This is the main panel of a toy animal's lid, which swings 60 degrees. Take the hinge axis as datum; the panel's underside lies 7.5 mm above it.

Everything plugs in by mushroom pins, 4.06 mm across and 2.8 mm high, slid in from the long sides:
- two hinges underneath on the axis, 22.5 mm either side of the middle
- two eye stalks on top, above the axis, 19 mm either side
- two snout blocks underneath, 105 mm ahead, 11.25 mm either side
- the peg of a drive disc, underneath, 15 mm ahead, 5.5 mm in from one side

The disc's face stands 31 mm from the middle, and the snout starts 112.5 mm ahead. The drive gives up to 0.09 N m. The shut lid rests on a post 75 mm ahead. Keep it light, as the motor lifts it. Children will want to add their own pieces to it. 20,000 a year.

The panel is 120 x 60 x 7.5 mm: 112.5 mm ahead of the hinge, 7.5 mm behind it, and 1 mm short of the disc.

Pins come from both faces, so the grooves are 2.9 mm deep and leave a 1.7 mm web. They repeat every 7.5 mm, which gives the child places to build. Every second one runs 25 mm in from the side and so reaches the snout's pins, 11.25 mm from the middle. Those between are 9 mm long and leave room for windows, which take out weight. The two ends have grooves as well.

The disc's peg sits 17.9 mm from the hinge axis, so 0.09 N m puts about 5 N on its groove.

ABS keeps a wide, thin panel flat. Two mould halves form the windows, with draft from the middle plane, and a comb of cores from each side forms the grooves.

The part in FreeCAD (millimetres):

```python
"""Deck. The origin is the middle of its underside; the hinge axis lies along y at x = 52.5, z = -7.5, and ahead is -x."""

import math
import FreeCAD as App
import Part
from FreeCAD import Vector

GRID = 15
HALF = GRID / 2
GROOVE_D, MOUTH = 4, 3
GROOVE_AXIS, SHALLOW = 2.2, 2.9  # below the face: the groove's middle, and the floor of a shallow groove
RUN = 0.2
EDGE = 0.4
DRAFT = 1
AXLE_D = 4
AXLE_HOLE = AXLE_D + RUN
DECK_L, DECK_W, DECK_T = 120, 60, 7.5
DECK_LONG, DECK_SHORT = 25, 9  # lengths of the grooves from each side
DECK_WINDOW, DECK_WINDOW_Y = (8.5, 5.5), 8.5
DECK_LATTICE = [(-2.2, 3.7), (0, 1.5), (2.2, 3.7)]
INSET = DECK_T / 2 * math.tan(math.radians(DRAFT))  # what the draft takes over half the thickness
OVER = 1  # how far a groove's room reaches out of the deck

X, Y, Z = Vector(1, 0, 0), Vector(0, 1, 0), Vector(0, 0, 1)
ORIGIN = Vector(0, 0, 0)


def line(a, b):
    return Part.LineSegment(a, b).toShape()


def arc(a, b, c):
    return Part.Arc(a, b, c).toShape()


def groove(length, depth=None):
    """The room of a groove along y, below a face at z = 0."""
    def at(x, z):
        return Vector(x, -length / 2, z)

    r, neck = GROOVE_D / 2, MOUTH / 2
    lip = math.sqrt(r**2 - neck**2) - GROOVE_AXIS
    edges = [
        line(at(-neck, lip), at(-neck, OVER)),
        line(at(-neck, OVER), at(neck, OVER)),
        line(at(neck, OVER), at(neck, lip)),
    ]
    if depth:
        foot = math.sqrt(r**2 - (depth - GROOVE_AXIS)**2)
        edges += [
            arc(at(neck, lip), at(r, -GROOVE_AXIS), at(foot, -depth)),
            line(at(foot, -depth), at(-foot, -depth)),
            arc(at(-foot, -depth), at(-r, -GROOVE_AXIS), at(-neck, lip)),
        ]
    else:
        edges.append(arc(at(neck, lip), at(0, -GROOVE_AXIS - r), at(-neck, lip)))
    return Part.Face(Part.Wire(edges)).extrude(Vector(0, length, 0))


def deck_grooves(side):
    """The grooves that open on one long side of the deck."""
    rooms = []
    for k in range(1, round(DECK_L / HALF)):
        length = DECK_LONG if k % 2 else DECK_SHORT
        at = Vector(k * HALF - DECK_L / 2, side * (DECK_W - length) / 2, 0)
        room = groove(length, SHALLOW)
        rooms.append(room.translated(at + Vector(0, 0, DECK_T)))
        rooms.append(room.rotated(ORIGIN, X, 180).translated(at))
    return rooms


def rectangle(inset):
    x, y = DECK_L / 2 - inset, DECK_W / 2 - inset
    return Part.makePolygon([Vector(-x, -y, 0), Vector(x, -y, 0), Vector(x, y, 0), Vector(-x, y, 0), Vector(-x, -y, 0)])


def slot(inset):
    r = AXLE_HOLE / 2 - inset
    c = (DECK_WINDOW[0] - AXLE_HOLE) / 2
    return Part.Wire([
        line(Vector(-c, -r, 0), Vector(c, -r, 0)),
        arc(Vector(c, -r, 0), Vector(c + r, 0, 0), Vector(c, r, 0)),
        line(Vector(c, r, 0), Vector(-c, r, 0)),
        arc(Vector(-c, r, 0), Vector(-c - r, 0, 0), Vector(-c, -r, 0)),
    ])


def rounded_rectangle(inset):
    r = EDGE - inset
    x, y = DECK_WINDOW[0] / 2 - inset, DECK_WINDOW[1] / 2 - inset
    cx, cy = x - r, y - r
    m = r * math.sqrt(0.5)
    return Part.Wire([
        line(Vector(-cx, -y, 0), Vector(cx, -y, 0)),
        arc(Vector(cx, -y, 0), Vector(cx + m, -cy - m, 0), Vector(x, -cy, 0)),
        line(Vector(x, -cy, 0), Vector(x, cy, 0)),
        arc(Vector(x, cy, 0), Vector(cx + m, cy + m, 0), Vector(cx, y, 0)),
        line(Vector(cx, y, 0), Vector(-cx, y, 0)),
        arc(Vector(-cx, y, 0), Vector(-cx - m, cy + m, 0), Vector(-x, cy, 0)),
        line(Vector(-x, cy, 0), Vector(-x, -cy, 0)),
        arc(Vector(-x, -cy, 0), Vector(-cx - m, -cy - m, 0), Vector(-cx, -y, 0)),
    ])


def circle(inset):
    return Part.Wire([Part.Circle(ORIGIN, Z, AXLE_HOLE / 2 - inset).toShape()])


def triangle(inset):
    """Section of a lattice window; its two lower sides stand at 45 degrees."""
    (left, top), (middle, low), (right, _) = DECK_LATTICE
    dx = inset * (1 + math.sqrt(2))
    a = Vector(left + dx, top - inset, 0)
    b = Vector(middle, low + inset * math.sqrt(2), 0)
    c = Vector(right - dx, top - inset, 0)
    return Part.makePolygon([a, b, c, a])


def drafted(section, outer, middle):
    """Solid as thick as the deck, with its section inset by outer at both faces and by middle halfway."""
    return Part.makeLoft([
        section(outer),
        section(middle).translated(Vector(0, 0, DECK_T / 2)),
        section(outer).translated(Vector(0, 0, DECK_T)),
    ], True, True)


bays = round(DECK_L / GRID) - 1
windows = []
slot_room = drafted(slot, 0, INSET)
window_room = drafted(rounded_rectangle, 0, INSET)
for k in range(bays):
    x = (k - (bays - 1) / 2) * GRID
    for side in (1, -1):
        windows.append(slot_room.translated(Vector(x, side * GRID, 0)))
        windows.append(window_room.translated(Vector(x, side * DECK_WINDOW_Y, 0)))
axle_room = drafted(circle, 0, INSET)
for k in range(2 * bays + 1):
    windows.append(axle_room.translated(Vector((k - bays) * HALF, 0, 0)))
lattice_room = drafted(triangle, 0, INSET)
for k in range(2 * bays):
    for turn in (0, 180):
        windows.append(lattice_room.rotated(ORIGIN, Z, turn).translated(Vector((k - bays + 0.5) * HALF, 0, 0)))

end_grooves = [
    groove(DECK_W + 2 * OVER).rotated(ORIGIN, Y, end * 90).translated(Vector(end * DECK_L / 2, 0, DECK_T / 2))
    for end in (1, -1)
]

deck = drafted(rectangle, INSET, 0)
result = deck.cut(windows + deck_grooves(1) + deck_grooves(-1) + end_grooves)
Part.show(result)
```
